Three spacers hold a small brake's fixed plate off its magnet, each clamped by an M2 screw on a 28.4 mm circle. The screws pass through 2.2 mm slots in the plate, which are open to its rim. Between plate and magnet lie a 3 mm friction disc, 24.4 mm across, and a 2.3 mm armature, which must have 0.15 mm of travel. The armature slides along the spacers in notches cut to suit them, and passes 0.22 N m to them; one spacer may have to take it all. The magnet is 32 mm across, and nothing may stand out beyond it. 150,000 a year, in a dry housing with some friction dust.

Length is what matters here: 3 + 2.3 + 0.15 = 5.45 mm. An error of 0.05 mm would change the armature's travel by a third, so both ends are ground after forming.

The blank is cold-headed from C10C, which forms easily and wastes little metal at 150,000 a year. Zinc keeps rust off the sliding surface.

The bore is 2.2 mm, to clear the M2 screw. Outside, the magnet's edge allows 3.6 mm and the disc 4 mm; I take 3.4 mm. That leaves a 0.6 mm wall and 5.3 mm² of end face, so a screw tightened to 400 N presses it with 76 MPa. At the plate the open slot leaves only 3.7 mm² bearing, and 400 / 3.7 = 108 MPa, which soft steel still bears. The armature's push is small: 0.22 / 0.0142 = 15 N, even on a single spacer.

The model, in build123d:

```python
"""Brake spacer."""

from build123d import *

M2_CLEAR = 2.2
REAR_BEARING_Y = 87.5
BEARING_PROUD = 0.2  # the bearing behind the magnet stands so far out of the housing's rear wall
WALL_Y = REAR_BEARING_Y + BEARING_PROUD  # inner face of the rear wall
BODY_L = 28
BODY_Y = WALL_Y - BODY_L
BRAKE_GAP = 0.15
ARMATURE_T = 2.3
DISC_T = 3
ARMATURE_Y = BODY_Y - BRAKE_GAP - ARMATURE_T
DISC_Y = ARMATURE_Y - DISC_T
SPACER_D, SPACER_L = 3.4, BODY_Y - DISC_Y
d = SPACER_D
bore = M2_CLEAR
length = SPACER_L

with BuildPart() as ring:
    with BuildSketch():
        Circle(d / 2)
        Circle(bore / 2, mode=Mode.SUBTRACT)
    extrude(amount=length)

result = ring.part
```
